Each rear axle of a tracked robot turns in a housing outside a 6.35 mm side plate. The housing must slide 5 mm along the plate to tension the track, and stay sealed to IP65 throughout. From the plate's outer face outward, two taper roller bearings (30 × 47 × 12 mm, cups 9 wide) have their cup backs at 6 and 11 mm, and a 35 × 47 × 7 seal ends at 30.5. The plate has a slot 54.4 mm wide for the housing and four 4.5 mm slots for M4 screws, 17.25 mm before and behind the axle and 29.9 above and below. The wheel turns 4 mm off the plate, with an 80 mm recess round the axle. Inside the plate, a motor mount with a 54 mm seat must stay centred on the housing. A cam pushes the housing's edge rearward, and a fall puts about 5.7 kN on a bearing. We need 200 a year.

Everything here but the screw holes is round about one axis, so I turn it from 6061-T6 bar. A brim 91 mm in diameter covers the slots. It is 3.2 mm thick, which leaves 0.8 mm to the wheel. An 81 × 2 O-ring lies in its face. At either end of the travel the farthest slot end comes to 39.5 mm from the housing's centre, and the ring's groove starts at 40.5, so no slot ever opens outside the seal. The four screw holes lead through the flange into the slots, inside the ring, so each M4 head must sit on a bonded seal, 7 mm across and 1 mm thick; without these the housing leaks.

Under the brim a skirt of 53.96 mm reaches 10 mm inward. It passes through the plate and enters the mount's seat by 3.65 mm, so mount and axle slide together. Outside, a 78 mm flange, 6 mm thick, takes the screws and fits the wheel's recess with 1 mm to spare. Between the cups stands a 5 mm lip, bored 43 mm, which takes thrust both ways. The bearing seats are 46.98 mm for a press fit.

The model, in build123d:

```python
"""Rear housing."""

import math
from functools import cache
from build123d import *

CLEAR = {3: 3.4, 4: 4.5, 5: 5.5, 6: 6.6, 8: 9}  # clearance holes by thread
LEAD = 0.5  # lead-in chamfer
PLAY = 0.04  # off the shaft of a locating fit
SEAT = 0.02
HUB_BEARING = (30, 47, 12)
HOUSING_PILOT_D, HOUSING_FLANGE_D, HOUSING_D, HOUSING_STEP_D = 54, 78, 55, 43
HOUSING_PILOT_L = 6
HOUSING_FLANGE_T = 6
HOUSING_L = 30.5
HUB_SHOULDER_Z = 23
INNER_CUP_Z, OUTER_CUP_Z = HUB_BEARING[2] - HOUSING_PILOT_L, HUB_SHOULDER_Z - HUB_BEARING[2]
BRIM_D, BRIM_T, SKIRT_L, BRIM_RING, BRIM_GROOVE = 91, 3.2, 10, (81, 2), (2.7, 1.55)
AXLE_BOLT_R = 34.5
DRIVE_LEGS = [(a * AXLE_BOLT_R / 2, b * AXLE_BOLT_R * math.sin(math.radians(60))) for a in (1, -1) for b in (1, -1)]
DOWN = (Align.CENTER, Align.CENTER, Align.MAX)


def on(plane, points):
    return [plane.location * Pos(*point) for point in points]


def level(z):
    return Plane.XY.offset(z)


def drill(places, d, depth, lead=0):
    """Holes that enter at these places and run against their z, with a lead-in or countersink that deep."""
    with Locations(*places):
        Cylinder(d / 2, depth, align=DOWN, mode=Mode.SUBTRACT)
        if lead:
            Cone(d / 2, d / 2 + lead, lead, align=DOWN, mode=Mode.SUBTRACT)


def half_section(*corners):
    """The section of a turned piece, from corners (diameter, z) or (diameter, z, chamfer)."""
    with BuildSketch(Plane.XZ) as section:
        Polygon(*[(d / 2, z) for d, z, *_ in corners], align=None)
        for d, z, *size in corners:
            if size:
                chamfer(section.vertices().sort_by_distance((d / 2, z, 0))[0], size[0])
    return section.sketch


def housing_section(pilot_l, *foot):
    """Two bearings, one against each end of the step, and a lip seal; z = 0 is the face that it is screwed down on, and foot the corners from there to the flange."""
    seat = HUB_BEARING[1] - SEAT
    return half_section(
        (seat, -pilot_l, LEAD), (HOUSING_PILOT_D - PLAY, -pilot_l, LEAD), (HOUSING_PILOT_D - PLAY, 0), *foot,
        (HOUSING_FLANGE_D, HOUSING_FLANGE_T, LEAD), (HOUSING_D, HOUSING_FLANGE_T), (HOUSING_D, HOUSING_L, LEAD), (seat, HOUSING_L, LEAD),
        (seat, OUTER_CUP_Z), (HOUSING_STEP_D, OUTER_CUP_Z), (HOUSING_STEP_D, INNER_CUP_Z), (seat, INNER_CUP_Z))


@cache
def make_rear_housing(cut=True):
    """Slides on the side plate, sealed under its brim; its skirt centres the drive mount, so the gears keep their mesh."""
    (bore, _), (width, depth) = BRIM_RING, BRIM_GROOVE
    with BuildPart() as housing:
        revolve(housing_section(SKIRT_L, (BRIM_D, 0, 0.3), (BRIM_D, BRIM_T, 0.3), (HOUSING_FLANGE_D, BRIM_T)), Axis.Z)
        if not cut:
            return housing.part
        revolve(half_section((bore, 0), (bore + 2 * width, 0), (bore + 2 * width, depth), (bore, depth)), Axis.Z, mode=Mode.SUBTRACT)
        drill(on(level(HOUSING_FLANGE_T), DRIVE_LEGS), CLEAR[4], HOUSING_FLANGE_T)
    return housing.part


result = make_rear_housing()
```
